The arm that keeps a worm gearbox from turning with its shaft ends in a rubber bush, and this part holds the bush in the arm. The arm is 10 mm steel plate with a 50.4 mm hole 180 mm from the shaft's axis; the bush has a steel shell 40.08 mm across and 40 mm long, which must start 1 mm in from the plate's mast-side face because a fixed seat lies level with that face, and the gearbox housing comes to 32 mm from the bush's axis. Lift torque pushes on the bush with 1.2 kN in normal work and 3.0 kN at the peak, rising and falling with every bag; 60 are required a year.

Plate 10 mm thick can't grip a 40 mm long shell, so a sleeve of the shell's full length is welded into it. It is turned from S235 hollow bar, which welds well to the arm.

The outside is 50 mm, with 0.2 mm of gap all round in the plate and 7 mm to the gearbox. The 5 mm wall is stiffer than the bush's thin shell, so most of the 0.08 mm press fit is taken up by the shell. At the peak the push is only 3,000 N / (40 x 40 mm) = 1.9 MPa on the bore.

Welding would pull a finished bore out of round, so it is left undersize and bored to 40 mm on the welded arm. A 0.8 mm chamfer at one end leads the bush in.

The model, in FreeCAD:

```python
"""Torque boss. z = 0 is its end toward the mast, 1 mm in from the plate's mast-side face; the bush goes in at the other end."""

import FreeCAD as App
import Part
from FreeCAD import Vector

LEAD_IN = 0.8
TORQUE_BOSS = 50
TORQUE_BUSH = (40, 40)


def turn(points):
    """Revolves a half section of (diameter, z) about z."""
    section = [Vector(d / 2, 0, z) for d, z in points]
    face = Part.Face(Part.makePolygon(section + section[:1]))
    return face.revolve(Vector(0, 0, 0), Vector(0, 0, 1), 360)


bore, length = TORQUE_BUSH
part = turn([
    (bore, 0.5),
    (bore, length - LEAD_IN),
    (bore + 2 * LEAD_IN, length),
    (TORQUE_BOSS - 2 * 0.5, length),
    (TORQUE_BOSS, length - 0.5),
    (TORQUE_BOSS, 0.5),
    (TORQUE_BOSS - 2 * 0.5, 0),
    (bore + 2 * 0.5, 0),
])

result = part
Part.show(result)
```
